This wall closes the back of a screw presenter and carries the gear motor that turns its screw drum. With the origin at the middle of the wall's lower edge, the motor's axis is 58 mm up. Its two ears take M3 screws 24 mm to each side, on the inner face, and its peak torque is 0.6 N m. Two panel sockets with M8 threads and 12 mm flanges enter from outside at x = 42, 9 and 23 mm up. The side walls' inner faces are at x = ±58; their M3 screws come in 14 and 119 mm up, 3 mm in from the outer face. The wall stands on the floor plate, and a sheet roof lies 129 mm above that. The wall comes off with motor and drum for cleaning. We need 400 a year.

At its peak the motor loads each of its screws with 0.6 / 0.048 = 12.5 N, so strength doesn't settle the thickness. The threads do. At 6 mm the M3 screws from the sides go straight into the wall's edges, with 1.5 mm of metal on each side, and the M8 sockets get nearly five turns. Thin sheet would need flanges with nuts at the sides, and loose nuts behind the sockets.

The wall is therefore a flat piece of 6061 plate, 116 x 129 x 6 mm, which fills the space between floor, sides and roof. The motor sits on the inner face with its shaft pointing inward, so the wall needs no opening for it, and nothing of the drive stands out behind.

Outline and face holes are milled in one set-up, and the four edge holes are drilled and tapped in a jig.

The part in CadQuery (millimetres):

```python
"""Presenter rear, drawn where it stands in the machine: the wall's lower edge is at z = 221, and its outer face looks toward +Y at y = -58."""

import cadquery as cq


def grid(us, vs):
    return [(u, v) for u in us for v in vs]


def both(half, middle=0):
    return (middle - half, middle + half)


PITCH = {3: 0.5}
CASE_X, CASE_REAR, CASE_FLOOR, CASE_TOP, CASE_T = 58, -58, 215, 350, 6
CASE_SCREWS = {"rear": grid([CASE_REAR - CASE_T / 2], (235, 340))}
DRUM_Z = 279
DRUM_MOTOR_SCREWS = grid(both(24), [DRUM_Z])
JACKS = [(42, 244), (42, 230)]


def side_taps(body, name, d=3, depth=6):
    """Blind tapped holes in both ends of a wall, each with its longer core hole."""
    for x, inward in ((-CASE_X, 1), (CASE_X, -1)):
        body = (
            body.copyWorkplane(cq.Workplane("YZ", origin=(x, 0, 0)))
            .pushPoints(CASE_SCREWS[name])
            .circle(d / 2)
            .cutBlind(inward * depth)
            .pushPoints(CASE_SCREWS[name])
            .circle((d - PITCH[d]) / 2)
            .cutBlind(inward * (depth + 3 * PITCH[d]))
        )
    return body


CASE_BED = CASE_FLOOR + CASE_T


def make_presenter_rear():
    wall = (
        cq.Workplane("XZ", origin=(0, CASE_REAR, 0))
        .moveTo(0, (CASE_BED + CASE_TOP) / 2)
        .rect(2 * CASE_X, CASE_TOP - CASE_BED)
        .extrude(CASE_T)
        .pushPoints(JACKS)
        .circle(8 / 2)
        .cutBlind(CASE_T)
        .pushPoints(DRUM_MOTOR_SCREWS)
        .circle(3 / 2)
        .cutBlind(CASE_T)
    )
    return side_taps(wall, "rear")


result = make_presenter_rear()
```
